Between the drag springs and the outer friction washer of a fishing reel lies a pressure washer that must turn with the drive shaft yet slide along it. The shaft is 7.96 mm in diameter with flats 6 mm apart, and the pressure washer goes on over the M8 x 0.75 thread at its outer end; the friction washer, 22 mm outside and 8.2 mm inside, lies 1 mm thick on the floor of a gear recess 23 mm wide and 2.4 mm deep. A disc spring bears on the other side with its inner edge, close to the bore, at up to 500 N, and the friction torque reaches 1.2 N m. Yearly need is 30,000, for a reel that gets splashed.

The spring presses near the bore, but the friction washer needs pressure out to its rim. The piece is therefore a stiff flat disc, 1.5 mm thick and the full 22 mm across, which leaves 0.5 mm to the recess's wall. Its outer face ends up 0.1 mm above the gear.

The hole copies the shaft's two flats with 0.1 mm of play, so that the washer follows the springs without sticking. Turning loads the ends of the flats, about 5.2 mm apart: 1200 / 5.2 = 230 N at each. Soft sheet would bruise there and bind, so I use hard-rolled 301. The hole's corners are rounded by 0.2 mm for the punch's sake.

One stroke of a compound die cuts hole and rim together. Tumbling then takes off the burr that would score the friction washer.

CAD program (OpenSCAD, mm):

```openscad
// Key washer.

$fn = 96;

FLOAT = 0.1;
BREAK = 0.2;  // radius of the hole's corners
SHAFT_THREAD = [8, 0.75];
SHAFT_FLATS = 6;
WASHER_D = 22;
KEY_WASHER_T = 1.5;

eps = 0.01;

module double_d(d, flats) {
    intersection() {
        circle(d = d);
        square([d + 1, flats], center = true);
    }
}

// Slides on the drive shaft's flats.
module keyed_hole(height) {
    translate([0, 0, -eps])
        linear_extrude(height + 2 * eps)
            offset(r = BREAK)
                offset(delta = -BREAK)
                    double_d(SHAFT_THREAD[0] + FLOAT, SHAFT_FLATS + FLOAT);
}

d = WASHER_D;
height = KEY_WASHER_T;

difference() {
    cylinder(d = d, h = height);
    keyed_hole(height);
}
```
